- Protects a strip of blue lamps in the edge of a robot's aluminium column, where chairs and trolleys knock it.
- Datum: the column's edge face.
- Groove: T-shaped and 800 mm long. The mouth is 13.6 mm wide for the first 2.5 mm of depth, then it is 16.6 mm wide down to the floor at 4.5 mm.
- The strip is stuck to that floor: 10 mm wide, lamps 2.1 mm high.
- The groove is closed at the foot by a deck and at the top by the part that sits on the column. With that part off, the cover must come out by hand.
- From 12 to 14.5 mm above the deck, adhesive sealant runs round the column and across the groove's mouth. It is put in after the cover.
- The face should be flush with the column and easy to wipe.
- Assembled at about 20 °C, used up to 40 °C.
- Four a robot, 2,400 a year.

Knocks rule out brittle clear plastics, so the cover is polycarbonate. Its section never changes along the groove, which makes it an extrusion cut to length.

The section is a shallow channel with feet. A 1 mm face lies flush with the column, two 1 mm legs go down beside the strip, and feet 1.6 mm thick hook under the groove's lips. No screw or glue is needed, and the cover slides out at the top once it is free of the sealant round the column.

That sealant sticks to 12.8 × 2.5 = 32 mm² of the face. At 1 to 2 N/mm² it holds with some 30 to 60 N, too much for fingers on a flush face, so as drawn the cover does not come out by hand alone. The sealant must first be cut with a thin knife, across the face and down the gap at each side, and renewed when a cover is back in; the service instructions must say so.

There is 0.4 mm of play at each side, so that 800 mm of profile still slides by hand. The legs stand 10.8 mm apart inside, which clears the 10 mm strip, and the face stays 1.4 mm above the lamps.

Polycarbonate grows more than aluminium: about 42 × 10⁻⁶ × 800 × 20 = 0.7 mm more at 40 °C. The cover is therefore 798.5 mm long, 1.5 mm shorter than the groove, and never jams between the groove's two ends.

The part in CadQuery (millimetres):

```python
"""Light cover."""

import cadquery as cq

UPRIGHT_L = 800
GROOVE_MOUTH, GROOVE_DEEP = 13.6, 4.5
GROOVE_FLOOR, GROOVE_LIP = 16.6, 2.5  # undercut for the light cover's feet
LENS_PLAY, LENS_T, LENS_L = 0.4, 1, UPRIGHT_L - 1.5  # it grows 0.7 more than the upright at 40 C


def light_groove(play=0):
    """The light groove's T section; x = 0 is the upright's edge."""
    mouth, floor, lip = GROOVE_MOUTH / 2 - play, GROOVE_FLOOR / 2 - play, GROOVE_LIP + play
    half = [(0, mouth), (-lip, mouth), (-lip, floor), (-GROOVE_DEEP, floor)]
    return half + [(x, -y) for x, y in reversed(half)]


hollow = (
    cq.Workplane("XY")
    .box(GROOVE_DEEP, GROOVE_MOUTH - 2 * (LENS_PLAY + LENS_T), LENS_L, centered=(False, True, False))
    .translate((-LENS_T - GROOVE_DEEP, 0, 0))
)

cover = cq.Workplane("XY").polyline(light_groove(LENS_PLAY)).close().extrude(LENS_L).cut(hollow)

result = cover
```
